- Seals the oval lid of a pressure cooker against the flat underside of the pot's mouth.
- It sits in a U-shaped gutter in the lid, 5.5 mm wide with a round floor. The gutter's section is stretched with the oval, so it is 5.9 mm wide at the ends of the long axis and 5.1 mm at those of the short one. The gutter's centreline is an oval of 200.2 by 175.7 mm.
- Heights from the gutter's floor: the pot's sealing face is at 7.85 mm when the lid is latched, and at 7.2 mm under steam, when metal meets metal. The gutter's outer wall is straight up to 3.75 mm.
- The mouth's edge is an oval of 196 by 172 mm.
- Steam comes from the outer side of the gutter, at 80 kPa and 117 °C, and at up to 240 kPa in a fault.
- Before there is steam, only about 65 N presses the lid up, over the whole seal.
- It must stay in the gutter cold and hot, and peel out by hand for washing.
- 200,000 a year, plus spares.

With 65 N spread over roughly 590 mm of seal there is only 0.11 N per millimetre, too little to squash a solid ring. A thin lip can bend under that.

The lip tapers from 2 to 1 mm and stands 9.15 mm above the gutter's floor. Latching bends it down by 1.3 mm; full steam takes it 0.6 mm further, where the metal stops it. It leans outward, toward the steam, which then presses it against the pot. Its tip lands about 2 mm outside the mouth's edge.

The foot is a 6.2 mm round, cut flat on top and stretched with the oval like the gutter, from 5.8 to 6.6 mm wide. The gutter thus pinches it by 11% all round, so it holds without glue and still peels out. The ring is moulded about 1 mm smaller on each axis and is stretched on.

Silicone of 50 Shore A stands the heat and is soft enough. It is compression moulded and parted at the foot's widest line, so that flash stays off both the lip and the gutter's floor.

The model, in FreeCAD:

```python
"""Gasket. A round foot, which the gutter's walls pinch whether it is cold or hot, and a lip.
The 65 N that presses the lid up can bend the lip; it leans toward the steam, which then presses it home.
z = 0 lies 2.75 mm above the gutter's floor, and the lip points up."""

import math

import FreeCAD as App
import Part
from FreeCAD import Vector

MOUTH_A, MOUTH_B = 98, 86  # half axes of the pot's mouth
LID_GAP = 0.8
MOUTH_R = (MOUTH_A + MOUTH_B) / 2
OVAL = (MOUTH_A / MOUTH_R, MOUTH_B / MOUTH_R, 1)
LID_R = MOUTH_R - LID_GAP
GUTTER_W = 5.5
GASKET_D = 6.2
GASKET_STRETCH = 0.5
LIP_FLOOR, LIP_H, LIP_ROOT, LIP_TIP, LIP_LEAN = 1.8, 6.4, 2, 1, 3.2
GUTTER_R = LID_R + GUTTER_W / 2


def oval(section, x):
    """A half section, revolved and stretched to the shape of the mouth."""
    ring = section.translated(Vector(x, 0, 0)).revolve(Vector(0, 0, 0), Vector(0, 0, 1), 360)
    circles = sorted((e for e in ring.Edges if e.isClosed()), key=lambda e: e.Curve.Radius)
    ring = ring.makeFillet(0.4, circles[1:])  # all but the heel
    stretch = App.Matrix()
    stretch.scale(*OVAL)
    return ring.transformGeometry(stretch)


r = GASKET_D / 2
half_floor = math.sqrt(r**2 - (LIP_FLOOR - (r - GUTTER_W / 2)) ** 2)
heel = Vector(-half_floor, 0, LIP_FLOOR)
toe = Vector(half_floor, 0, LIP_FLOOR)
lip = Part.makePolygon([
    heel,
    Vector(LIP_LEAN - r, 0, LIP_H),
    Vector(LIP_LEAN + LIP_TIP - r, 0, LIP_H),
    Vector(LIP_ROOT - half_floor, 0, LIP_FLOOR),
    toe,
])
foot = Part.Arc(toe, Vector(0, 0, -GUTTER_W / 2), heel).toShape()
section = Part.Face(Part.Wire(lip.Edges + [foot]))

result = oval(section, GUTTER_R - GASKET_STRETCH)
Part.show(result)
```
